- End cap for the two largest pivots of a glazing robot; the same piece should serve both.
- **Boom pivot, both ends:** a 40 mm pin tapped M10 in its ends, in a seat ring of 74 mm outside diameter. The pin stands out of its ring by 1.5 mm at the left end and 6.5 mm at the right. At the right a keeper bar 6 mm thick, welded to the ring, lies on a flat of the pin, 16 to 26 mm from the pin's axis, between the flat's shoulder and the cap. The cap must stop the pin from wandering out.
- **Steering post, top end:** a 40 mm post, also tapped M10, ending 2 mm below the top of an 80 mm square hub with a 40.2 mm bore. The cap holds hub and post together, and carries up to 1 kN, jolts included, when the machine is lifted with its rear wheels hanging.
- A push-on rubber cover for a 60 mm rim goes over the steering one.
- The screw is a button head, 17.5 mm across.
- 360 a year, in all weathers.

Both places want the same thing: a disc larger than a 40 mm hole, held by one central M10 screw. A flat washer does it, laser-cut from 4 mm S355, tumbled and zinc plated.

The rubber cover fixes the diameter at 60 mm. That overlaps a 40 mm hole by 10 mm all round, and on the boom it stays inside the 74 mm seat ring. There the right cap reaches over the keeper, which stops it after 0.5 mm. The left one stands 1.5 mm clear of its ring, and catches the pin only if the keeper fails.

On the steering post the cap rests on the hub and bridges the 2 mm gap above the post, so the screw draws the two together instead of bottoming on the post. The 4 mm thickness stops the disc from dishing under the 1 kN of hanging wheels. The screw itself can load it far more: over the 40 mm bore the disc dishes for good at about 17 kN, and the usual 45 N·m on an M10 pulls with over 20 kN. On the steering post the screw must therefore be tightened to 15 N·m only, which pulls with about 7.5 kN.

The hole is 11 mm, the normal clearance for M10, and the screw's head covers it by more than 3 mm all round. With no step or countersink, the cap fits either way up.

CAD program (FreeCAD, mm):

```python
"""Pivot cap."""

import FreeCAD as App
import Part
from FreeCAD import Vector

PIVOT_CAP_D = 60
CAP_T = 4
CLEAR = {3: 3.2, 5: 5.5, 6: 6.6, 8: 9, 10: 11, 12: 13.5, 16: 17.5}


def disc(d, t):
    return Part.makeCylinder(d / 2, t)


t = CAP_T
holes = [(0, 0, CLEAR[10])]

piece = disc(PIVOT_CAP_D, t)
for x, y, d in holes:
    piece = piece.cut(Part.makeCylinder(d / 2, t + 2, Vector(x, y, -1)))

result = piece
Part.show(result)
```
